The shoulder of a robot stands on the output of its base reducer. The adapter between them must also give a shaft seal something to run on. Datum: the output's face, z up.

- Output: 76 mm across, standing 3 mm proud of its fixed housing; twelve M4 threads on 57 mm.
- Fast hollow input shaft, 35 mm across, ending at z = 1.
- Shoulder: flat face at z = 10 with a 44 mm bore, 2.5 deep, and twelve matching screw holes.
- Lip seal 80 × 90 × 5, fixed round the axis from z = 3 to 8.
- A plastic tube for cables presses in on the axis, 28 mm across; its flange, 35 × 2 mm, seats at z = 10.5.
- Torque 137 N m at peak, 335°/s, ±170°.
- Solder flux may reach the seal. 300 a year.

A seal wears soft metal, and the screws clamp hard through a thin disc, so this is C45 steel, turned and blackened, with a rim that is hardened and ground. The rim is 80 mm across for the seal. At 335°/s it moves at only 0.23 m/s, but a turned surface won't do: the lip needs a track without a turning spiral, Ra 0.2 to 0.8 µm, and of 55 HRC where flux reaches it. Untreated C45 has only about 200 HB, a third of that hardness, and would wear into a groove. So the rim is induction hardened to 55 HRC, 1 mm deep, from z = 3 to 8 only, as the thin skirt round the recess below would warp, and plunge ground to 80 mm.

The recess that fits over the 76 mm output is finished after the hardening, and the rim is then ground true to it, so the seal runs true. The model below gives the finished shape, and a note in it names the treatment and its order. The recess leaves a skirt 2 mm thick and 2.5 deep, which stays 0.5 mm clear of the fixed housing.

On top, a 43.98 mm pilot stands 2.3 mm high and centres the shoulder. Inside it, a 35.5 mm recess takes the tube's flange, which the shoulder then shuts in. Below, a relief 37 mm across and 2 mm deep clears the fast shaft.

Twelve 4.5 mm holes let the shoulder's screws pass straight into the reducer. To hold 137 N m at a friction of 0.15, each must clamp with 2.7 kN; an M4 screw of class 8.8 gives about 4 kN.

The part in CadQuery (millimetres):

```python
"""J1 flange."""

import cadquery as cq

LEAD_IN = 0.5
PLAY = 0.02  # of a pilot in its bore
SHOULDER_UNDER = 196
J1_SEAT = 165
J1_SEAL = (80, 90, 5)
J1_PILOT, PILOT_DEPTH = 44, 2.5
HOLLOW_25 = dict(out=21, bore=29, shaft=35, out_d=76, out_pcd=57)
HOLLOW_SCREWS = 12
TUBE_LIP = 3
TUBE_FLANGE = 2
CLEAR = {2.5: 2.9, 3: 3.4, 4: 4.5, 5: 5.5, 6: 6.6}  # ISO 273 medium
J1_OUTPUT = J1_SEAT + HOLLOW_25["out"]
J1_FLANGE_T = SHOULDER_UNDER - J1_OUTPUT


def j1_flange_profile():
    """Joins the shoulder to the base reducer's output."""
    # The rim is the seal's track: induction hardened to 55 HRC, 1 deep, from z = 3 to 8. Then the recess below is finished,
    # and the rim is plunge ground true to it, to Ra 0.2 to 0.8 µm without a spiral.
    rim, pilot = J1_SEAL[0] / 2, (J1_PILOT - PLAY) / 2
    shaft, recess = HOLLOW_25["shaft"] / 2 + 1, HOLLOW_25["out_d"] / 2
    lip, seat = HOLLOW_25["bore"] / 2 + TUBE_LIP + 0.25, (HOLLOW_25["bore"] - 1) / 2
    top, floor = J1_FLANGE_T + PILOT_DEPTH - 0.2, J1_FLANGE_T + PILOT_DEPTH - TUBE_FLANGE
    return [
        (seat, 2),
        (shaft, 2),
        (shaft, 0),
        (recess, 0),
        (recess, -PILOT_DEPTH + LEAD_IN),
        (recess + LEAD_IN, -PILOT_DEPTH),
        (rim - 1, -PILOT_DEPTH),
        (rim, -PILOT_DEPTH + 1),
        (rim, J1_FLANGE_T - LEAD_IN),
        (rim - LEAD_IN, J1_FLANGE_T),
        (pilot, J1_FLANGE_T),
        (pilot, top - LEAD_IN),
        (pilot - LEAD_IN, top),
        (lip, top),
        (lip, floor),
        (seat + LEAD_IN, floor),
        (seat, floor - LEAD_IN),
    ]


flange = cq.Workplane("XZ").polyline(j1_flange_profile()).close().revolve(360, (0, 0), (0, 1))

# J1 output screws
screws = (
    cq.Workplane("XY", origin=(0, 0, J1_FLANGE_T))
    .polarArray(HOLLOW_25["out_pcd"] / 2, 15, 360, HOLLOW_SCREWS)
    .circle(CLEAR[4] / 2)
    .extrude(-(J1_FLANGE_T + 0.5))
)

result = flange.cut(screws)
```
